Needed: 50,000 shafts a year for the rotor of a small brushed motor, turning at up to 9,940 rpm either way. Two bushes carry the shaft, and the rotor's main pieces are pressed onto it.

Stations in mm, measured rearward from the front face of the pinion:
- Pinion, 2.00 bore: 0 to 3.2. A gear wheel passes 0.6 ahead of it.
- Front bush, 2.07 bore: 4.15 to 7.65.
- Laminated core, 2.05 bore: 13.15 to 25.15. It is pushed on from one end and must then hold the full torque.
- Commutator, 2.00 bore: 30.35 to 36.85.
- Rear bush, 2.07 bore: 37.35 to 40.85.
- Encoder hub, 2.00 bore: 45.15 to 49.15.
- A plastic cap's end wall: 53.

At stall the shaft passes 0.062 N m, and the pinion is pushed sideways with 25 N. The bushes are oil-filled bronze.

One ground diameter can serve every station but the core. At 2.02 mm the shaft presses 0.02 mm into pinion, commutator and hub, and runs with 0.05 mm of play in the bushes.

The core has to slide over that diameter and still grip. Its 2.05 mm bore passes the journal, and a knurl with crests at 2.10 mm, only along the core's 12 mm, bites into it.

The worst place is the front bush's edge, 2.55 mm behind the pinion's middle. The bending stress is 25 x 2.55 / 0.81 = 79 MPa, and torsion adds 38 MPa. Strength is ample; wear in the bushes decides the material, so it is 420 stainless, hardened.

Blanks are cropped from wire and squared on a header, knurled, hardened and ground centreless, with the crests left proud. The shaft is 49.65 mm long: flush with the pinion in front, where the wheel passes, and 0.5 mm beyond the hub behind. Both ends have 0.2 mm chamfers.

The model, in CadQuery:

```python
"""Rotor shaft. It stands on its rear end: z = 0 lies 0.5 mm beyond the encoder hub, and the pinion's front face is at z = 49.65.

The Z_ stations have another zero, the gearbox's mounting face, 13.35 mm ahead of the pinion; they grow forward."""

import cadquery as cq

GROUND_PRESS = 0.02
LEAD_IN = 0.3
SMALL_LEAD_IN = 0.2
GEAR_FLOAT, ROTOR_FLOAT = 0.15, 0.2  # end float, each way
COVER_L = 22
CAN_SHOWN = 30.7
FACE_T = 3.2
FRONT_T = 1.5
OUTPUT_BUSH_PROUD = 0.6
SHIM_T, WASHER_T = 0.2, 0.3
MOTOR_PINION_W = 3.2
WHEEL_B_W = 2.5
OUTPUT_WHEEL_W = 4
WHEEL_GAP = 0.6
CAN_SUNK = 2
NOSE_H = 3
NOSE_LIP = 0.5
ROTOR_SEAT_D = 2
ROTOR_BUSH_L = 3.5
ROTOR_SHAFT_D = ROTOR_SEAT_D + GROUND_PRESS
KNURL_D = 2.1
LAMINATIONS = 24
LAMINATION_T = 0.5
INSULATOR_HUB_L = 5
BOARD_T = 1.2
BOARD_SEAT = 1.3
DISC_W = 3.5
DISC_ABOVE_BOARD = 3.8
Z_FRONT = -FACE_T - FRONT_T
Z_CAN = -COVER_L + CAN_SUNK
Z_RIM = -COVER_L - CAN_SHOWN
Z_OUTPUT_BUSH = Z_FRONT - OUTPUT_BUSH_PROUD
Z_OUTPUT_WHEEL = Z_OUTPUT_BUSH - SHIM_T - GEAR_FLOAT  # this and the next two: the front faces of the gearbox's wheels
Z_WHEEL_B = Z_OUTPUT_WHEEL - OUTPUT_WHEEL_W - WHEEL_GAP
Z_WHEEL_A = Z_WHEEL_B - WHEEL_B_W - WHEEL_GAP
Z_PINION = Z_WHEEL_A - MOTOR_PINION_W
Z_FRONT_BUSH = Z_CAN + NOSE_H - NOSE_LIP - ROTOR_BUSH_L
STACK_L = LAMINATIONS * LAMINATION_T
Z_STACK = Z_FRONT_BUSH - ROTOR_FLOAT - WASHER_T - INSULATOR_HUB_L - STACK_L / 2  # its middle
Z_BOARD = Z_RIM - BOARD_SEAT
Z_DISC = Z_BOARD - BOARD_T - DISC_ABOVE_BOARD
ROTOR_SHAFT_L = Z_PINION + MOTOR_PINION_W - Z_DISC + DISC_W + 0.5
Z_ROTOR_TAIL = Z_PINION + MOTOR_PINION_W - ROTOR_SHAFT_L


def rotor_shaft_profile():
    """From tail to tip, as (radius, z). The knurl is drawn at its crests."""
    r, crest, middle = ROTOR_SHAFT_D / 2, KNURL_D / 2, Z_STACK - Z_ROTOR_TAIL
    start, end = middle - STACK_L / 2, middle + STACK_L / 2
    return [(r - SMALL_LEAD_IN, 0), (r, SMALL_LEAD_IN), (r, start - LEAD_IN), (crest, start), (crest, end), (r, end + LEAD_IN), (r, ROTOR_SHAFT_L - SMALL_LEAD_IN), (r - SMALL_LEAD_IN, ROTOR_SHAFT_L)]


shaft = (
    cq.Workplane("XZ")
    .polyline([(0, 0), *rotor_shaft_profile(), (0, ROTOR_SHAFT_L)])
    .close()
    .revolve(360, (0, 0, 0), (0, 1, 0))
)

result = shaft
```
